One hand seats, ejects and carries a slide-in power supply by this part. Datum: floor level, middle of front face; x right, y back, z up, mm.

- Turns 60° out and down on 4.9 sleeves at y −5.5, z 20, between cheeks 68 apart, with 0.8 washers.
- Bay lip: x −35 to −31.5, y 2 to 4, 8.5 high. Closing pulls on its back; opening pushes the module 6 off its front. Pocket behind the face: x −34 to −30.2, y to 19, z to 33, where the front panel's side flange starts.
- Open, it rests on the case's left edge (x −34 to −35) and front face (y 0).
- Hand load 100 N, jammed.
- A mains plug, 37 × 29, centred x 6.5, z 17.5, must block opening.
- Latch at x −20: pin 2 × 24 at y −13, z 91; button 18.6 × 6 at z 90.2, rising 2.2; plate at y −12 on 2.2 screws, 12 apart, z 98.3.
- Within y −35, z 105.
- 20,000 yearly.

Toes, arms, grip and latch seats in one piece call for a casting. The grip's middle is 75 mm above the pivot. Jammed 6 mm short of home, the rear toe bears only 12.5 mm below it, so 100 N becomes 600 N. A die-cast toe's elbow, 8.5 × 2.1 mm after draft, would then see about 218 MPa in plain bending. That rules out common plastics. With the direct pull, the peak at its 3.5 mm inner radius would be about 380 MPa, some 70% too much for die-cast zinc, which yields at about 220 MPa. So the left arm and its toes are one piece of steel, an even 2.3 mm thick, where the peak is about 350 MPa. It is investment-cast in 17-4 PH stainless, aged at 550 °C to yield at 700 MPa or more; molten zinc, at some 420 °C, doesn't soften it. The front toe's outer pad belongs to it, as a keyhole for a zinc pad would weaken the 5 mm toe.

Grip, crossbar and right arm are zinc, die-cast onto the steel. A zinc lining backs the steel arm from crossbar to grip and fills three tapered holes in it. The outer two, 40 mm apart, pass on the hand's 7.5 N m at about 190 N each, or 21 MPa in their 3.4 mm necks. The steel ends at z 83, so the latch pin's seat above it is all zinc.

The left arm forks round the lip: the rear toe hooks behind it, the front toe ejects. The front toe also stands out to x −35 to land on the case's edge, while a heel on the right arm meets the front face.

A crossbar at z 32.2 passes just over the plug, so opening drives it down onto the plug. Two guards flank the plug, 39 mm apart.

Behind a 2.5 mm front wall the grip is hollow, for fingers and latch. The zinc's draft is 1°. Side slides form the right arm. The steel arm's pivot hole is drilled first and locates it in the die; the right one and the screw holes are drilled after casting.

The part in CadQuery (millimetres):

```python
"""Handle."""

from math import cos, radians, sin, tan
import cadquery as cq

WIDTH, HEIGHT, LENGTH = 70, 105, 255
SHEET = 1
SIDE = WIDTH / 2
INSIDE = SIDE - SHEET
INLET_X = 6.5
PIVOT_Y, PIVOT_Z, PIVOT_D, HUB, SWING = -5.5, 20, 5, 5, 60
WASHER = 0.8  # the wave washer, squeezed from 1.1
ARM, WALL, DRAFT = 2.3, 2.5, 1
HANDLE_SIDE = INSIDE - WASHER
HANDLE_FRONT, ARM_FRONT = -26, -20
PARTING = HANDLE_FRONT + WALL
GRIP_Z, GRIP_END_Z, GRIP_ROOM = (87, 104), (89, 101), 29.7
BAR_Z, BAR_DEPTH, PLUG_ROOM, PLUG_TOP = (28, 42), 4, 39, 32.2
GUARD_Z, GUARD_WIDTH, RIB_Y = 15.5, 7, -14
LIP_Y, LIP_TOP = (2, 4), 8.5  # the lip on the bay's floor, with the module home
FRONT_TOE, REAR_TOE, TOE_ROOT = (-12, -7), (8.5, 15.5), LIP_TOP + 1.5  # y of their flanks, and z where they part
TOE_SHOULDER = (7, 23)  # the rear toe's back fills the pocket, and passes under the front panel's flange when open
HEEL_Y = -11
STEEL_TOP = 83  # the left arm is steel up to here, and zinc above
LINING, LINING_Y, LINING_TOP = 1.6, -8, 86  # the zinc that backs the steel arm: its thickness before draft, rear edge and top
KEYS, KEY_D = [(-14, 36), (-14, 56), (-14, 76)], (5, 3.4)  # y, z of the holes that the zinc fills, and their outer and inner diameters
LATCH_X = -20
LATCH_Y = -13
LATCH_Z = 91
LATCH_PIN = (2, 24)
NOTCH_TOP = 95.4
RETAINER_Y, BOSS_PITCH, BOSS_Z, RETAINER_PILOT = LATCH_Y + LATCH_PIN[0] / 2, 12, 98.3, (1.8, 7)


def site(x, y, z, *out):
    """A workplane at a screw's head, with z pointing out."""
    return cq.Workplane(cq.Plane(origin=(x, y, z), normal=out))


def both_sides(y, *heights):
    return [site(s * SIDE, y, z, s, 0, 0) for z in heights for s in (-1, 1)]


PIVOTS = both_sides(PIVOT_Y, PIVOT_Z)
RETAINER_SCREWS = [site(LATCH_X + s * BOSS_PITCH / 2, RETAINER_Y + SHEET, BOSS_Z, 0, 1, 0) for s in (-1, 1)]


def across(y):
    """The x, z plane at y; it faces the front."""
    return cq.Workplane("XZ", origin=(0, y, 0))


def along(x):
    """The y, z plane at x; it faces the right."""
    return cq.Workplane("YZ", origin=(x, 0, 0))


def span(y, x0, x1, z0, z1):
    """A rectangle between limits, in the plane at y."""
    return across(y).center((x0 + x1) / 2, (z0 + z1) / 2).rect(abs(x1 - x0), abs(z1 - z0))


def outline(*corners):
    """A sketch through corners (x, y) or (x, y, radius)."""
    points = [c[:2] for c in corners]
    sketch = cq.Sketch().polygon([*points, points[0]])
    for c in corners:
        if len(c) > 2:
            sketch = sketch.vertices(cq.NearestToPointSelector((*c[:2], 0))).fillet(c[2]).reset()
    return sketch


def symmetric(*right):
    """A sketch from the corners of its right half."""
    return outline(*right, *[(-c[0], *c[1:]) for c in right[::-1]])


def drafted(sketch, front, rear, draft=DRAFT):
    """A sketch at the front y, drawn to the rear y; it narrows by the draft."""
    start = sketch.wires().val()
    end = start.offset2D(-(rear - front) * tan(radians(draft)), "intersection")[0]
    sections = [start.moved(across(front).plane.location), end.moved(across(rear).plane.location)]
    return cq.Workplane(obj=cq.Solid.makeLoft(sections))


def between_arms():
    """The room between the handle's arms, which widens to the rear by the draft."""
    half = [(HANDLE_SIDE - ARM + y * tan(radians(DRAFT)), y) for y in (-50, 40)]
    return cq.Workplane("XY").polyline([*half, *[(-x, y) for x, y in half[::-1]]]).close().extrude(2 * HEIGHT, both=True)


def on_stop(y):
    """The point of the closed handle's heel that meets the front panel when it is open."""
    return y, PIVOT_Z + ((y - PIVOT_Y) * cos(radians(SWING)) + PIVOT_Y) / sin(radians(SWING))


drilled = True

low, high = BAR_Z
back, roof = PIVOT_Y + HUB, GRIP_Z[1] - WALL
rib, crown = 2 * LATCH_X + GRIP_ROOM, [(31, GRIP_END_Z[1]), (29.5, GRIP_Z[1])]
guards = [INLET_X - 0.5 + side * (PLUG_ROOM + GUARD_WIDTH) / 2 for side in (-1, 1)]
arm = [(back, GRIP_END_Z[0] + 3), (ARM_FRONT, GRIP_END_Z[0] + 3), (ARM_FRONT, high + 1, 2), (PARTING, high - 1), (PARTING, low + 1)]
toe = [(FRONT_TOE[0], 0, 1), (FRONT_TOE[1], 5, 6)]
claw = [(REAR_TOE[0], TOE_ROOT, 3.5), (LIP_Y[1] - 0.6, 1.5, 0.7), (REAR_TOE[0] + 1, 1.5, 2), (REAR_TOE[1], TOE_ROOT - 2, 5), (*TOE_SHOULDER, 8)]
fork = [(FRONT_TOE[0], TOE_ROOT, 5), *toe, (FRONT_TOE[1], TOE_ROOT, 2), *claw, (back, low, 8)]
heel = [(*on_stop(HEEL_Y), 1.5), (*on_stop(back), HUB)]

# arms; the left one ends in the ejector's toes, and has no draft
left = along(-HANDLE_SIDE).placeSketch(outline(*arm, *fork)).extrude(ARM)
right = along(HANDLE_SIDE).placeSketch(outline(*arm, *heel)).extrude(-2 * ARM).cut(between_arms())

# the front toe stands out flush with the case, and lands on the case's edge
left = left.union(
    along(-HANDLE_SIDE)
    .placeSketch(outline((FRONT_TOE[0], TOE_ROOT, 1), *toe, (FRONT_TOE[1], TOE_ROOT, 0.5)))
    .extrude(HANDLE_SIDE - SIDE)
)

# the steel arm by itself, as it is laid in the die; in the finished handle zinc fills its keyholes
steel = left.cut(along(-SIDE).center(0, STEEL_TOP + HEIGHT / 2).rect(LENGTH, HEIGHT).extrude(3 * ARM))
steel = steel.cut(PIVOTS[0].circle(PIVOT_D / 2).extrude(-5))
for y, z in KEYS:
    steel = steel.cut(cq.Solid.makeCone(KEY_D[0] / 2, KEY_D[1] / 2, ARM, cq.Vector(-HANDLE_SIDE, y, z), cq.Vector(1, 0, 0)))

# the zinc lining behind the steel arm, from the crossbar to just under the latch
lining = (
    along(ARM - HANDLE_SIDE)
    .placeSketch(outline((LINING_Y, LINING_TOP), (ARM_FRONT + 1, LINING_TOP), (ARM_FRONT + 1, high - 1, 2),
                         (PARTING + 0.5, high - 2), (PARTING + 0.5, low + 2), (LINING_Y, low + 2)))
    .extrude(ARM)
    .cut(between_arms().translate((LINING, 0, 0)))
)
handle = left.union(right).union(lining)

grip = (
    drafted(symmetric((SIDE, GRIP_END_Z[0]), (SIDE, GRIP_END_Z[1]), *crown), PARTING, 0)
    .intersect(cq.Workplane("XY").box(2 * HANDLE_SIDE, LENGTH, 2 * HEIGHT))
    .union(
        across(PARTING)
        .placeSketch(symmetric((29.5, GRIP_Z[0]), (30.5, GRIP_END_Z[0]), (HANDLE_SIDE, GRIP_END_Z[0]), (HANDLE_SIDE, GRIP_END_Z[1]), *crown))
        .extrude(WALL)
    )
    .faces("<Y").edges().fillet(1.2)
)
# hollow, open to the rear and below for the fingers
grip = grip.cut(drafted(symmetric((GRIP_ROOM, 80), (GRIP_ROOM, roof - 3), (28, roof)), PARTING, 1, -DRAFT))
# the button's notch
grip = grip.cut(span(PARTING, -GRIP_ROOM, rib, 80, NOTCH_TOP).extrude(WALL))
# two screw bosses and a rib for the latch pin
x = BOSS_PITCH / 2 - 2.5
bosses = [
    outline((-30.5, NOTCH_TOP + 0.5), (LATCH_X - x, NOTCH_TOP + 0.5, 2), (LATCH_X - x, roof + 1), (-28.5, roof + 1), (-30.5, roof - 2)),
    outline((LATCH_X + x, roof + 1), (LATCH_X + x, NOTCH_TOP + 0.5, 2), (rib, NOTCH_TOP + 0.5), (rib, GRIP_Z[0]),
            (rib + 4, GRIP_Z[0]), (rib + 4, NOTCH_TOP), (rib, BOSS_Z), (rib, roof + 1)),
]
for boss in bosses:
    grip = grip.union(drafted(boss, PARTING, RETAINER_Y))
handle = handle.union(grip)

# seats of the latch pin
handle = handle.cut(
    along(LATCH_X)
    .placeSketch(outline((LATCH_Y - 1.1, LATCH_Z - 1.1, 1), (1, LATCH_Z - 1.35), (1, LATCH_Z + 1.35), (LATCH_Y - 1.1, LATCH_Z + 1.1, 1)))
    .extrude(LATCH_PIN[1] / 2 + 0.2, both=True)
)

# crossbar, and the guards that flank the plug
bar = (
    span(HANDLE_FRONT, -HANDLE_SIDE, HANDLE_SIDE, low, high)
    .extrude(-BAR_DEPTH)
    .edges("|Y").fillet(1)
    .cut(span(HANDLE_FRONT, guards[0] + GUARD_WIDTH / 2, guards[1] - GUARD_WIDTH / 2, 0, PLUG_TOP - 1).extrude(-BAR_DEPTH))
    .union(
        across(HANDLE_FRONT)
        .pushPoints([(x, low) for x in guards])
        .slot2D(2 * (low - GUARD_Z), GUARD_WIDTH, 90)
        .extrude(-BAR_DEPTH)
    )
    .cut(
        across(HANDLE_FRONT)
        .center(sum(guards) / 2, PLUG_TOP - 2)
        .slot2D(PLUG_ROOM + 4, 4)
        .extrude(-BAR_DEPTH)
    )
    .faces("<Y").edges().fillet(0.6)
)
handle = handle.union(bar)

# rib behind the right guard
x = guards[1] - GUARD_WIDTH / 2
guard_rib = drafted(
    outline((x, GUARD_Z, 3), (x + 3.5, GUARD_Z), (x + 3.5, low + 1), (x, low + 1)), PARTING, RIB_Y
).intersect(
    along(0)
    .placeSketch(outline((HANDLE_FRONT, GUARD_Z), (RIB_Y, GUARD_Z, 4), (RIB_Y, high), (HANDLE_FRONT, high)))
    .extrude(SIDE)
)
handle = handle.union(guard_rib)

if drilled:
    for pivot in PIVOTS:
        handle = handle.cut(pivot.circle(PIVOT_D / 2).extrude(-5))
    for screw in RETAINER_SCREWS:
        handle = handle.cut(screw.workplane(offset=-SHEET).circle(RETAINER_PILOT[0] / 2).extrude(-RETAINER_PILOT[1]))

result = handle
```
